A servo sits in a milled aluminium jaw with nominally 0.3 mm of play on each side. Something has to fill that play before the screws are tightened, or they will bend the jaw's lips inward. The real gap varies a little from piece to piece, so the fitter must be able to choose.

Datum: the row of two M2.5 screws that go through the lip into the case, 20 mm apart. The lip's free edge is 13 mm in front of the row. Behind it, the case's flat side ends 6.75 mm away, at a chamfer. The servo is 44 mm wide, centred on the two screws, and a second one stands right beside it. The part goes in from the free edge with the servo already in place. It is only pressed, never slid. Damp air. Forty a year.

This is a flat spacer, cut by laser from 0.3 mm stainless shim stock. Stock comes in finely stepped thicknesses, so the fitter can pick the one that fills the gap, and the same outline serves for all. Stainless does not rust in the damp or creep under the screws as a plastic would.

It covers the whole flat contact: 19.75 mm deep, from the case's chamfer to the lip's free edge, so the lip is backed over its length and not only at the screws. It is 42 mm wide, 1 mm less than the servo on each side, and does not ride on its neighbour.

The two holes are 3.4 mm wide for 2.5 mm screws, so they need not line up exactly in a gap where the shim can hardly be seen. The corners are rounded to 1 mm, and the piece is tumbled to take off burrs that would make it too thick.

The part in FreeCAD (millimetres):

```python
"""Head shim. Fills the play between a lip of the jaw and one servo; x = 0 is the row of lip screws."""

import FreeCAD as App
import Part
from FreeCAD import Vector

Z = Vector(0, 0, 1)
ELBOW_OFFSET = 60
CLEAR = {2: 2.2, 2.5: 2.7, 3: 3.4, 4: 4.5, 5: 5.5}
SHIM = 0.3  # the jaw has this much play a side; shims, picked to suit, then fill it
LARGE = dict(wide=33.5, head=13.75, tail=44.75, deep=44, corner=(13.5, (10.5, -41.5)), side=((-4, -36), (-12, -32)), end=10, socket=(-17, -39),
             horn_d=26, horn=3, boss=10, circle=22, thread=2.5)
CASE_CHAMFER = 2
HEAD_LIP = 37


def holes(part, spots, along, d, depth):
    """Round holes from these points into the piece that is being built."""
    return part.cut([Part.makeCylinder(d / 2, depth, Vector(*spot), along) for spot in spots])


def panel(us, vs, thick, r):
    box = Part.makeBox(us[1] - us[0], vs[1] - vs[0], thick, Vector(us[0], vs[0], 0))
    corners = [e for e in box.Edges if abs(e.CenterOfMass.z - thick / 2) < 1e-6]
    return box.makeFillet(r, corners)


HEAD_SEAT = ELBOW_OFFSET - LARGE["tail"]
HEAD_LIP_X = ELBOW_OFFSET + LARGE["side"][0][1]

part = panel((HEAD_SEAT + CASE_CHAMFER - HEAD_LIP_X, HEAD_LIP - HEAD_LIP_X), (1 - LARGE["deep"] / 2, LARGE["deep"] / 2 - 1), SHIM, 1)
part = holes(part, [(0, LARGE["deep"] / 2 + z, 0) for z in LARGE["side"][1]], Z, CLEAR[3], SHIM)

result = part
Part.show(result)
```
